A blade holder is locked in a robot tool by one 3 mm ball; a sliding sleeve traps the ball, and frees it when pushed back by hand. Distances run rearward from the ball's centre.

- Collet nose under the sleeve: 11.96 mm diameter. The locked ball stands out to radius 6.0 and must move out 0.8 mm to free the holder.
- Front stop: snap ring of 1 mm wire, centred at −3, radius 6.
- Rear: hub face at 24. A spring, 15.2 mm outside, works between 8 and 24, with 7 to 11 N.
- A fixed collar, 21.3 mm bore, begins at 11.7. Fingers must reach the sleeve ahead of it.
- An M6 set screw in the collar, at 17, must block the sleeve. Its tip is at radius 9.75 when in, 10.75 when backed off one turn.
- A hard stop may pull the holder with about 110 N.
- Chips and dust; 400 a year.

The ball bears on the bore at a point, so the surface must be hard while the thin sleeve stays tough. That suits 16MnCr5, turned, case hardened, ground in the bore and blackened.

The 12 mm bore holds the ball in. Ahead of it a 45° ramp opens to 16.2 mm. At rest the ramp sits on the snap ring. Pushed back 4.5 mm, it brings the wide mouth over the ball, which can then move out. When the sleeve is let go, the same ramp drives the ball home.

The sleeve is 24.5 mm long, so its rear end meets the hub after exactly that 4.5 mm. A 16.2 mm pocket at the rear houses the spring.

Outside it is 21 mm, stepping down to 19.5 mm from 14 mm on. The set screw's tip stands behind this step and stops the sleeve from sliding back; one turn out clears it. A groove 5.3 mm wide near the front gives the fingers a grip, and stays clear of the collar when pushed back.

The model, in build123d:

```python
"""Collet sleeve, built rearward from its front end at z = 0; at rest the ball's centre lies at z = 5.

The constants named ..._Z count from a datum on the tool instead, where the ball's centre lies at -45.
"""

from build123d import *

EDGE, LEAD = 0.3, 0.5  # broken edge, lead-in chamfer
SLEEVE_Z, SLEEVE_L, SLEEVE_D, SLEEVE_MOUTH_D = -50, 24.5, 21, 16.2
GRIP_GROOVE_D, GRIP_GROOVE = 18.9, (4, 9.3)
SLEEVE_BORE = 12
SLEEVE_LAND = 2.7
SLEEVE_NECK_D, SLEEVE_NECK_Z = 19.5, -31  # the collar's set screw stands behind this step
SPRING_Z = -37
SPRING_ROOM_D = 16.2
SLEEVE_OUTSIDE = [
    (SLEEVE_D - 2 * EDGE, 0), (SLEEVE_D, EDGE), (SLEEVE_D, GRIP_GROOVE[0]), (GRIP_GROOVE_D, GRIP_GROOVE[0]), (GRIP_GROOVE_D, GRIP_GROOVE[1]),
    (SLEEVE_D, GRIP_GROOVE[1]), (SLEEVE_D, SLEEVE_NECK_Z - SLEEVE_Z), (SLEEVE_NECK_D, SLEEVE_NECK_Z - SLEEVE_Z),
    (SLEEVE_NECK_D, SLEEVE_L - EDGE), (SLEEVE_NECK_D - 2 * EDGE, SLEEVE_L)]
SLEEVE_MOUTH = [(SLEEVE_MOUTH_D, 0), (SLEEVE_MOUTH_D, SLEEVE_LAND - (SLEEVE_MOUTH_D - SLEEVE_BORE) / 2), (SLEEVE_BORE, SLEEVE_LAND)]
SLEEVE_POCKET = [
    (SLEEVE_BORE, SPRING_Z - SLEEVE_Z - EDGE), (SLEEVE_BORE + 2 * EDGE, SPRING_Z - SLEEVE_Z),
    (SPRING_ROOM_D - 2 * LEAD, SPRING_Z - SLEEVE_Z), (SPRING_ROOM_D, SPRING_Z - SLEEVE_Z + LEAD), (SPRING_ROOM_D, SLEEVE_L)]


def half_section(outside, inside=None):
    """Sketch to revolve about Z, between two lists of (diameter, height) that both run upward."""
    inside = inside or [(0, outside[0][1]), (0, outside[-1][1])]
    with BuildSketch(Plane.XZ) as section:
        Polygon(*[(d / 2, z) for d, z in outside + inside[::-1]], align=None)
    return section.sketch


with BuildPart() as sleeve:
    revolve(half_section(SLEEVE_OUTSIDE, SLEEVE_MOUTH + SLEEVE_POCKET), axis=Axis.Z)

result = sleeve.part
```
